One screw has to clamp a cylinder cover and also offer the customer's mounting thread. There are six in each cylinder, so 60,000 a year. Depths are from the cover's outer face.
- Cover: 9.6 mm hole to 3 mm deep, then a 90° cone down to a 6.2 mm hole; the cover ends at 11 mm. The head must not stand proud.
- Barrel behind it: M6 x 0.75, tapped to 23 mm. In some corners a moving rod comes to 21.2 mm.
- Customer's side: M4 thread usable to at least 17 mm, behind a 6 mm recess 3.5 mm deep. Bolts are class 8.8, tightened to 3 N m.
- Driven by a 6 mm hexagon key.
- Load from pressure and end stop: 650 N a screw. Indoor machines, -20 to +80 °C.

At 60,000 a year this is a cold-headed part, in 23MnB4. The thread is rolled while the blank is solid; then it is drilled through and tapped M4, hardened to class 10.9 and zinc plated.

Hardness matters because the wall is thin. Between the M6 x 0.75 root, 5.08 mm, and the M4 thread there are 7.7 mm². At 940 MPa that yields at 7.2 kN, against 5.6 kN for a class 8.8 M4 bolt. Tightened to 5 N m, the screw clamps with about 3.6 kN, well over the 650 N. A mounting bolt's pull adds to that in part, so the two together need a test.

The 8.6 mm head has the cover's 90° cone and sits 0.1 mm below the face. A twelve-point socket, 6.1 mm across flats and 2.5 mm deep, takes the key, with a bevel to lead it in. Below it the recess is round and 6 mm wide for its last 1 mm. The length of 20 mm puts 9.1 mm into the barrel and stays 1.1 mm short of the moving rod.

CAD program (CadQuery, mm):

```python
"""Collar screw. z = 0 is the head's face, 0.1 mm below the cover's outer face; the screw runs toward -Z."""

import math
import cadquery as cq

M4 = (4, 0.7)
COLLAR_THREAD = (6, 0.75)
COLLAR_BORE_D = 9.6
COLLAR_BORE_DEPTH = 3  # in the cover, from its outer face; a 90 degree seat follows
COLLAR_L = 20
COLLAR_SUNK = 0.1
COLLAR_HEAD_D = 8.6
COLLAR_SHANK_D = 5.5
COLLAR_THREAD_L = 11
COLLAR_BREAK = 0.2
COLLAR_RECESS_D = 6
COLLAR_RECESS_DEPTH = 3.5
STAR_AF = 6.1  # twelve-point socket for a 6 mm ISO 2936 key
STAR_DEPTH = 2.5
STAR_BEVEL_D = 6.8  # a cone bevels the inner points and leads the key in
MOUNT_LEAD = 0.3
COLLAR_SEAT_APEX = COLLAR_BORE_DEPTH + COLLAR_BORE_D / 2


def turned(outline):
    """The solid of revolution about Z of an outline of (radius, z) points."""
    return cq.Workplane("XZ").polyline(outline).close().revolve(360, (0, 0, 0), (0, 1, 0))


def hole(d, depth, lead):
    """A hole from z = 0 downward, with a 45 degree lead-in and a flat floor."""
    return turned([(0, 0), (d / 2 + lead, 0), (d / 2, -lead), (d / 2, -depth), (0, -depth)])


def star_socket():
    hexagon = cq.Workplane("XY").polygon(6, STAR_AF / math.cos(math.radians(30))).extrude(-STAR_DEPTH)
    return hexagon.union(hexagon.rotate((0, 0, 0), (0, 0, 1), 30))


def collar_head_outline():
    """From the rim of the head's face down its cone to the shank."""
    head, shank, apex = COLLAR_HEAD_D / 2, COLLAR_SHANK_D / 2, COLLAR_SEAT_APEX - COLLAR_SUNK
    return [(head - COLLAR_BREAK, 0), (head, -COLLAR_BREAK), (head, head - apex), (shank, shank - apex)]


shank, thread, start = COLLAR_SHANK_D / 2, COLLAR_THREAD[0] / 2, COLLAR_THREAD_L - COLLAR_L
screw = (
    turned([(0, 0), *collar_head_outline(), (shank, start), (thread, start), (thread, thread - shank - COLLAR_L),
            (shank, -COLLAR_L), (0, -COLLAR_L)])
    .cut(star_socket())
    .cut(hole(COLLAR_RECESS_D, COLLAR_RECESS_DEPTH, (STAR_BEVEL_D - COLLAR_RECESS_D) / 2))
    .cut(hole(M4[0], COLLAR_L, MOUNT_LEAD).translate((0, 0, -COLLAR_RECESS_DEPTH)))
)

result = screw
```
